An aileron on a survey aircraft is a hollow shell, 580 mm long, closed below by a flat skin. Its outer end needs closing and holding in shape.

Datum: hinge line; x forward, z up from the flat skin's inner face.

- Shell's inner height at the outer end: 3.7 mm at x = -2.8; 8.0 at -5; 8.1 at -10; 6.2 at -20; 2.6 at -35.5.
- The shell meets the flat skin at x = -1.3 in front and -45.5 behind.
- The end must not stick out: the wing begins 1.5 mm beyond it.
- The aileron is driven near its inner third, with a hinge moment of 0.29 N m in all; little of it arrives here.
- Mass behind the hinge is unwelcome.
- One in each of the two ailerons, 120 a year.

Little load reaches this end, so the rib only has to keep shell and flat skin the right distance apart. A 1.5 mm slip of birch plywood, cut by laser, does it for very little mass behind the hinge.

Its lower edge is straight and sits on the flat skin. Its upper edge follows the shell with 0.1 mm for glue, and about 0.2 mm on the steep front. In front it rises steeply with the bevel that lets the aileron swing up, then falls away to the rear.

It runs from x = -2.8 to -35.5, about 33 mm. In front it stops 1.5 mm short of where the two skins meet, and behind 10 mm short. A rib cut right into those wedges would end in splinters and hold the seams open while they cure. The rib alone would leave two corners of the end open to the rain, about 13 mm² behind and 3 mm² in front. So once the seams have cured, both are filled with thickened epoxy, 3 mm deep and flush with the end, which adds less than 0.1 g. A 1 mm hole drilled through the rear filling lets the aileron breathe, so that cold can't draw its thin skins in.

The outer face is flush with the aileron's end, so the 1.5 mm gap to the wing stays free. At 8.5 mm high there is nothing to gain from a lightening hole.

The part in FreeCAD (millimetres):

```python
"""Outer aileron rib, drawn flat: x forward from the hinge line, y up from the flat skin's inner face, z inboard from the left rib's outer face. The right one is the same piece turned over."""

import math
import FreeCAD as App
import Part
from FreeCAD import Vector

SKIN = 0.5
RIB = 1.5
GLUE = 0.1  # bond line
HALF_SPAN = 1000
WING_TIP_X = 10
WING_NOSE, WING_AFT = 160, 108  # root chord ahead of and behind the tips
WING_NOSE_CURVE, WING_AFT_CURVE = (2.1, 2.1), (2.35, 2.35)  # powers of the two edges; 2 is an ellipse
WING_THICK, WING_CAMBER = 0.095, 0.038  # upper surface, in chords
LAND = 4  # bonding land at a trailing edge
AILERON_X, AILERON_Y, AILERON_L, AILERON_SWEEP = -31, 200, 580, 1.4
HINGE_GAP = 0.8
BEVEL = 26


def tan(a):
    return math.tan(math.radians(a))


HINGE_IN_WING = App.Placement(Vector(AILERON_X, AILERON_Y, 0), App.Rotation(Vector(0, 0, 1), -AILERON_SWEEP))


def at(place, x=0.0, y=0.0, z=0.0):
    return place.multVec(Vector(x, y, z))


def steps(a, b, count):
    return [a + (b - a) * k / count for k in range(count + 1)]


def foil(u):
    """Half thickness of a NACA four-digit section, at the share u of its chord."""
    return 5 * (0.2969 * math.sqrt(u) - 0.126 * u - 0.3516 * u**2 + 0.2843 * u**3 - 0.1036 * u**4)


def taper(share, powers):
    return (1 - abs(share) ** powers[0]) ** (1 / powers[1])


def wing_edges(y):
    return WING_TIP_X + WING_NOSE * taper(y / HALF_SPAN, WING_NOSE_CURVE), WING_TIP_X - WING_AFT * taper(y / HALF_SPAN, WING_AFT_CURVE)


def hollow(front, heel, edge, shape):
    """The inside of a skin at one station: its nose, the heel where it meets the parting plane, the trailing edge, and its height at any x."""
    nose, chord = front - SKIN, front - edge
    fade = math.tanh(chord / 15) ** 2  # the hollow closes at a tip
    return nose, heel, edge, lambda x: fade * chord * shape(min(max((nose - x) / (nose - heel), 0), 1))


def wing_upper(y):
    front, edge = wing_edges(y)
    return hollow(front, edge + min(LAND, (front - edge) / 10), edge, lambda u: WING_THICK * foil(u) + WING_CAMBER * 4 * u * (1 - u))


def aileron_top(y):
    """The wing's upper surface behind the hinge, rounded into the bevel that lets the aileron rise."""
    here = at(HINGE_IN_WING, 0, y)
    _, heel, edge, height = wing_upper(here.y)
    nose = -HINGE_GAP - SKIN

    def blended(x):
        bevel, wing = (nose - x) / tan(BEVEL) + math.sqrt(max(nose - x, 0)) / 2, height(x + here.x)
        return (bevel**-8 + wing**-8) ** (-1 / 8) if min(bevel, wing) > 1e-6 else 0

    return nose, heel - here.x, edge - here.x, blended


y = AILERON_L - RIB

nose, heel, _, height = aileron_top(y + RIB)
fore, aft = nose - 1.5, heel + 10  # the wedges beyond are filled with epoxy
points = []
for t in steps(0, 1, 12):
    x = fore + (aft - fore) * t**2
    points.append(Vector(x, min(height(x), height(x + 2 * GLUE)) - GLUE, 0))
top = Part.BSplineCurve()
top.interpolate(points)
corners = [points[-1], Vector(aft, 0, 0), Vector(fore, 0, 0), points[0]]
outline = Part.Wire([top.toShape()] + Part.makePolygon(corners).Edges)

result = Part.Face(outline).extrude(Vector(0, 0, RIB))
Part.show(result)
```
